- The lower right cover of a floor scrubber, and the door to its 258 mm brush. It opens by hand.
- Datum: floor under the drive axle; x rearward, y right, z up.
- Hinge: upright 10 mm pin at x = -290, y = 263, through a fixed post, bored 10.2 mm, from z = 76.5 to 135.4.
- Stop: opened by 58°, the door meets a nose of 8 mm radius on the base plate, at x = -283, y = 240, z = 146 to 158.
- Latch: steel face at x = -125, y = 276, z = 66, for a 35 N pot magnet with M4 stud.
- Rest: 10 mm pin along y above the latch, axis at z = 130.05; it ends at y = 308 with a 0.5 mm chamfer.
- Neighbours: the bumper in front, its edge through x = -322, y = 275 and 20° off the y axis, further forward on the outside; behind, a cover whose edge climbs from x = -36, z = 54 to x = -93, z = 142, then upright to z = 200; above, the body's covers from z = 200.
- A rubber sensing edge is glued on outside, z = 55 to 76; its lead goes inward at x = -150.
- Load: someone leans 50 N on the free end, open.
- Wet. 2,000 a year.

A curved cover with its hinge ribs in one piece suits injection moulding. It is ABS with a 3.5 mm wall and draws sideways; the pin's 10.2 mm hole lies across the pull and is drilled.

Four 3 mm ribs turn on the pin, two under the post and two over it, about 70 mm apart. A lean of 50 N at 250 mm gives 12.5 N m, so each pair takes 180 N: 180 / (2 × 3 × 10) = 3 MPa on the pin. The lean pulls the upper pair aft, so they have more plastic ahead of the pin.

Pushed outward, the same lean holds the door against its stop, 22 mm from the pin: 12.5 / 0.022 = 570 N. The bare wall would take it 12.5 mm above the top rib. A 30 mm strip of it would see 570 × 12.5 / (30 × 3.5² / 6) = 116 MPa, and ABS yields at about 40, so the corner would break. So an upright 3 mm web stands there, for the nose to bear on. It fills the hollow under the sloping wall, from the upper ribs to z = 158, and its edge lies where the nose stands at 58°, so the door still opens that far. The edge leans back by 0.6°, so the nose bears on its lower half, at most 6.5 mm above the top rib. There the web is 16 mm deep, wall included: 570 × 6.5 / (3 × 16² / 6) = 29 MPa. The nose is round and meets the door close to its front edge, so a second web further aft wouldn't touch it. The push comes 24° off the web's plane, which makes 230 N sideways. A short 3 mm rib behind the web takes that into the wall: 230 / (3 × 9) = 9 MPa.

Two ribs do a second job. One runs on behind the sensing edge and backs it. The other runs to the rest pin, to carry a sagging door; with its draft, it clears the pin by only about 0.1 mm. The play of 0.2 mm in ribs and post lets the open door drop by 165 × (0.2 / 79.5 + 0.2 / 59) = 1 mm at the pin. The gap and the pin's chamfer make up for only 0.6 mm, so a square rib would run into the pin's end, and the door would stay ajar unless it was lifted. So the rib's lower inner edge has a 2 mm chamfer where it meets the pin, and the door climbs onto the pin as it shuts.

The magnet screws into a tapped boss. A finger scoop deepens toward the free end. The sprue is drilled out, and its hole takes the lead. A 3 mm gap at the bumper lets the front edge turn.

The part in build123d (millimetres):

```python
"""Side skirt right. The left one is drawn first, at negative y, and mirrored at the end. The tower is the machine's body above the skirt."""

import math
from functools import cache
from build123d import *

WALL = 3.5  # large mouldings
GAP = 0.4  # each cover stands back this much from a seam
SEAM_X = -78  # upright seam, at the tower's widest line
TOWER = [(190, -445, 241, 302, 2.25), (450, -406, 240, 302, 2.29), (720, -365, 223, 287, 2.08), (1000, -287, 195, 245, 2.0)]  # z, nose x, tail x, half width, fullness in front
TAIL_FULL = 2.06
FRONT_CREASE, REAR_CREASE, TAIL_CREASE = 0.065, 0.045, 0.04  # slopes at the seams, which are also the moulds' draft
SKIRT_TOP = 200
ARCH = [(-93, SKIRT_TOP), (-93, 142), (-26, 38), (12, 38), (24, 72), (50, 100), (90, 119), (150, 140), (300, 153)]  # lower edge of the rear shell
SCOOP_Z = (76, 120)  # finger scoop across the skirt's latch
UP = (0, 0, 1)
LEFT = (0, -1, 0)
RIGHT = (0, 1, 0)


def sin(a):
    return math.sin(math.radians(a))


def cos(a):
    return math.cos(math.radians(a))


def tan(a):
    return math.tan(math.radians(a))


def steps(a, b, n):
    return [a + (b - a) * k / (n - 1) for k in range(n)]


def side_plane(y):
    """Sketches in x and z; the normal points to the robot's left, -y."""
    return Plane((0, y, 0), (1, 0, 0), (0, -1, 0))


def block(x0, x1, y0, y1, z0, z1):
    return Solid.make_box(x1 - x0, y1 - y0, z1 - z0, Plane((x0, y0, z0)))


def oval(t, n):
    """Point of a unit superellipse at angle t."""
    r = (abs(cos(t)) ** n + abs(sin(t)) ** n) ** (-1 / n)
    return r * cos(t), r * sin(t)


def tower_row(z):
    return [sum(row[i] * math.prod((z - other[0]) / (row[0] - other[0]) for other in TOWER if other is not row) for row in TOWER) for i in range(1, 5)]


def skin(z, t, out=0.0):
    """Point on the tower's left side, or out from it: t runs from 0 at the nose through 90 at the seam to 180 at the tail."""
    nose, tail, half, full = tower_row(z)
    grow = [out * math.hypot(1, b - a) for a, b in zip((nose, tail, half), tower_row(z + 1))]
    if t <= 90:
        u, v = oval(t, full)
        return Vector(SEAM_X + (nose - grow[0] - SEAM_X) * u, -(half + grow[2]) * v * (1 - FRONT_CREASE * u), z)
    u, v = oval(180 - t, TAIL_FULL)
    return Vector(SEAM_X + (tail + grow[1] - SEAM_X) * u * (1 - TAIL_CREASE * v), -(half + grow[2]) * v * (1 - REAR_CREASE * u), z)


def spline(points):
    return Edge.make_spline(list(points), parameters=list(range(len(points))))


def closed(*edges):
    """The edges in a row, shut by a straight line."""
    return Wire([*edges, Edge.make_line(edges[-1] @ 1, edges[0] @ 0)])


def rounded(corners, r):
    """A flat polygon with rounded corners."""
    face = Face(Wire.make_polygon([Vector(c) for c in corners]))
    return face.fillet_2d(r, face.vertices()) if r else face


def rounded_box(w, h, r, at=(0, 0)):
    return rounded([(at[0] + i * w / 2, at[1] + j * h / 2) for i, j in ((-1, -1), (1, -1), (1, 1), (-1, 1))], r)


def taper(plane, near, far, length):
    """A straight loft from the face near, on the plane, to the face far, length along its normal."""
    return Solid.make_loft([plane * near.outer_wire(), plane.offset(length) * far.outer_wire()], True)


def pad(plane, w, h, r, length, draft=1.5, at=(0, 0)):
    """A rounded block that narrows along the plane's normal (it widens if the draft is negative)."""
    less = abs(length) * tan(draft)
    shape = lambda d: rounded_box(w - 2 * d, h - 2 * d, max(r - d, 0.5), at)
    return taper(plane, shape(0), shape(less), length)


def peg(start, way, d, length, draft=0.0):
    """A round boss or hole from start along way; it widens by the draft as it goes."""
    plane = Plane(start, z_dir=way)
    return Solid.make_cone(d / 2, d / 2 + length * tan(draft), length, plane) if draft else Solid.make_cylinder(d / 2, length, plane)


def both_sides(half):
    """An outline from its half on +y."""
    return [*half, *((x, -y) for x, y in half[::-1])]


def pilots(points, way, d, room):
    """Cored holes for screws in the piece in hand: from each point along way, down to the level of the wall round the room."""
    for p in map(Vector, points):
        depth = max((hit - p).dot(Vector(way)) for hit, _ in room.find_intersection_points(Axis(p, way))) - 0.5
        add(peg(p + Vector(way) * depth, -Vector(way), d - 0.3, depth + 1, 0.6), mode=Mode.SUBTRACT)


def drilled(moulding, holes):
    """A moulding with the holes that are drilled in it afterwards: each a start, a way, a diameter and a depth."""
    with BuildPart() as piece:
        add(moulding)
        add([peg(*hole) for hole in holes], mode=Mode.SUBTRACT)
    return piece.part


def scoop(wall=0.0):
    """The finger scoop: it starts flush on the side skirt and deepens toward the wheel."""
    low, high = SCOOP_Z
    shape = lambda d: rounded([(-240, low - d), (-14 + 1.8 * d, low - d), (-44 + 0.5 * d, high + d), (-240, high + d)], 5 + d)
    floor = Plane((-60, -301 + wall, 0), z_dir=(sin(5), -cos(5), 0))
    return taper(side_plane(-280), shape(wall - 4), shape(wall + 4), 60).split(floor)


SPRUE_HOLE = 10  # the sprue of each large shell is drilled out, under a cover
BUMPER_FOOT, BUMPER_TOP = 54, 169
BUMPER_SEAM = (-322, 275, 20)  # x, y and angle of the seam between bumper and skirt
BASE_Z = 146  # underside of the base plate
SKIRT_GAP, SKIRT_OPEN = 3, 58  # the gap at the skirt's front end, and its swing
SKIRT_STOP, SKIRT_STOP_R = (-283, 240), 8  # a nose on the base plate, which the open skirt meets
SKIRT_PIVOT, SKIRT_PIN = (-290, -263), 10
KNUCKLE_T, KNUCKLES = 3, (66, 73, 135.5, 142.5)  # the ribs that turn on the pin, two under the hinge post and two over it: their thickness and undersides
SKIRT_CATCH, MAGNET = (-125, -276, 66), (16, 4.5)  # where its magnet meets the frame; a pot magnet's diameter and height
BLEND_X = -114  # where the sunk band under the tower ends
STRIP_Z = (55, 76)


def apron_row(out, height):
    left = [Vector((p := skin(TOWER[0][0], t, out(t))).X, p.Y, height(t)) for t in steps(0, 108, 13)]
    return closed(spline([Vector(p.X, -p.Y, p.Z) for p in left[:0:-1]] + left))


@cache
def apron(wall=0.0, tall=False):
    """Bumper and skirts as one solid: wall, crease, slope and, if tall, the upright band under the tower."""
    rows = [apron_row(lambda t: 22 + 39 * cos(t) ** 2 - wall, lambda t: BUMPER_FOOT - 10 - abs(wall)),
            apron_row(lambda t: 13 + 38 * cos(t) ** 2 - wall, lambda t: 150 - 22 * cos(t) ** 8 - 0.45 * wall),
            apron_row(lambda t: 5 - 0.45 * wall - 0.25 * wall * tall, lambda t: BUMPER_TOP - wall * (1 - 0.25 * tall))]
    if tall:
        rows += [apron_row(lambda t: 0.5 - wall, lambda t: BUMPER_TOP + 4 - 0.4 * wall), apron_row(lambda t: -1 - wall, lambda t: SKIRT_TOP + 15 + wall)]
    return Solid.make_loft(rows, True)


def ahead_of_bumper_seam(gap):
    x, y, angle = BUMPER_SEAM
    corner = lambda d: (x - gap - d * sin(angle), y + d * cos(angle))
    return Solid.extrude(Plane.XY.offset(-10) * rounded(both_sides([(-600, 400), corner(100), corner(-80), (-300 - gap, 150)]), 0), (0, 0, 400))


def skirt_blend(wall=0.0):
    """Behind the sunk band, the slope runs right up to the tower."""
    slope = Solid.make_loft([apron_row(lambda t: 10.5 - wall, lambda t: 154), apron_row(lambda t: 0.2 - wall, lambda t: SKIRT_TOP + 3)], True)
    corner = lambda d: rounded([(-400, 152 - d), (BLEND_X - 6 + d, 152 - d), (BLEND_X + 4 + d, 260), (-400, 260)], 24 + d)
    return (slope & block(BLEND_X - 32, -60, -340, -280, 0, 300)) - taper(side_plane(-279), corner(wall / 2 - 20), corner(wall / 2 + 20), 50)


@cache
def skirt_outside():
    return apron(0, True).fuse(skirt_blend()) - scoop()


def knuckle(k):
    """A rib round the pivot. A lean on the door pulls the upper two aft, so they reach further round the pin.
    The second runs on behind the sensing edge, and stiffens it; the third runs on to the rest pin."""
    (x, y), z, catch = SKIRT_PIVOT, KNUCKLES[k], SKIRT_CATCH[0]
    eye = [(x - 10, -335), (x - 9, y + 8.5), (x + 3, y + 8.5)] if k < 2 else [(x - 20, -335), (x - 19, y + 13), (x + 8, y + 13), (x + 22, y - 9)]
    run = {1: [(x + 40, y - 16), (-205, -293), (catch, -304), (catch + 20, -335)], 2: [(-205, -290), (catch + 20, -298), (catch + 30, -335)]}
    plan = eye + run.get(k, [(x + 90, -335)])
    return Solid.extrude(Plane.XY.offset(z - 1) * rounded(plan, 8), (0, 0, KNUCKLE_T + 2)) & pad(side_plane(y), 500, KNUCKLE_T, 0.5, 75, -0.55, (-200, z + KNUCKLE_T / 2)).fuse(pad(side_plane(y), 500, KNUCKLE_T, 0.5, -12, 0.55, (-200, z + KNUCKLE_T / 2)))


def stop_webs():
    """The open door meets the base plate's nose with an upright web at its front edge; a short rib behind the web holds it sideways.
    Their inner edge leans back a little, so that the nose bears near the upper ribs."""
    pivot, way = Vector(*SKIRT_PIVOT, BASE_Z), Vector(-sin(24), -cos(24), -0.01)
    nose = pivot + (Vector(SKIRT_STOP[0], -SKIRT_STOP[1], BASE_Z) - pivot).rotate(Axis.Z, SKIRT_OPEN)  # as the open door sees it
    edge = Plane(nose + way * (SKIRT_STOP_R + 0.02), z_dir=way)
    return [pad(side_plane(-250), w, h, 0.5, 40, -0.55, at).split(edge) for w, h, at in ((KNUCKLE_T, 23, (-308.5, 148.5)), (9.5, KNUCKLE_T, (-303.75, 151)))]


def rest_ramp():
    """A 2 mm chamfer under the third rib's inner edge, which lifts a sagging door onto the rest pin."""
    x, y, z = SKIRT_CATCH[0] - 12, -295.4, KNUCKLES[2] - 0.3  # where the chamfered edge starts
    return Solid.extrude(Plane((x, 0, 0), RIGHT, (1, 0, 0)) * rounded([(y - 3, z - 1), (y + 1, z - 1), (y + 1, z + 3)], 0), (24, -1.9, 0))


MAGNET_SEAT = Vector(SKIRT_CATCH) + Vector(LEFT) * MAGNET[1]


def skirt_outline():
    """It narrows inward, so that the rim draws off the core."""
    shape = lambda d: rounded([(-400, BUMPER_FOOT + d), (-38 - GAP - 1.6 * d, BUMPER_FOOT + d), *[(x - GAP - d, z - GAP - d * (z == SKIRT_TOP)) for x, z in ARCH[1::-1]], (-297 + d, SKIRT_TOP - GAP - d), (-297 + d, BUMPER_TOP + 1 - d), (-400, BUMPER_TOP + 1 - d)], 0)
    return taper(side_plane(-150), shape(2.2), shape(-0.2), 200)


@cache
def skirt_moulding():
    with BuildPart() as cover:
        add(skirt_outside())
        add(skirt_outline(), mode=Mode.INTERSECT)
        add(ahead_of_bumper_seam(-SKIRT_GAP), mode=Mode.SUBTRACT)
        add(apron(WALL, True).fuse(skirt_blend(WALL)).cut(scoop(WALL), *map(knuckle, range(len(KNUCKLES))), *stop_webs(), peg(MAGNET_SEAT, LEFT, 9, 50, 0.6)), mode=Mode.SUBTRACT)
        add(rest_ramp(), mode=Mode.SUBTRACT)
        pilots([MAGNET_SEAT], LEFT, 2.9, apron(WALL, True))
    return cover.part


SKIRT_HOLES = [((-150, -335, sum(STRIP_Z) / 2), RIGHT, SPRUE_HOLE, 35), ((*SKIRT_PIVOT, KNUCKLES[0] - 1), UP, SKIRT_PIN + 0.2, KNUCKLES[-1] - KNUCKLES[0] + KNUCKLE_T + 2)]  # the first takes the sensing edge's lead
MAGNET_THREAD = 8


def make_side_skirt_left():
    return drilled(skirt_moulding(), [*SKIRT_HOLES, (MAGNET_SEAT, LEFT, 4, MAGNET_THREAD), (MAGNET_SEAT, LEFT, 3.3, MAGNET_THREAD + 3)])


left = make_side_skirt_left()

with BuildPart() as right:
    add(left.mirror(Plane.XZ))

result = right.part
```
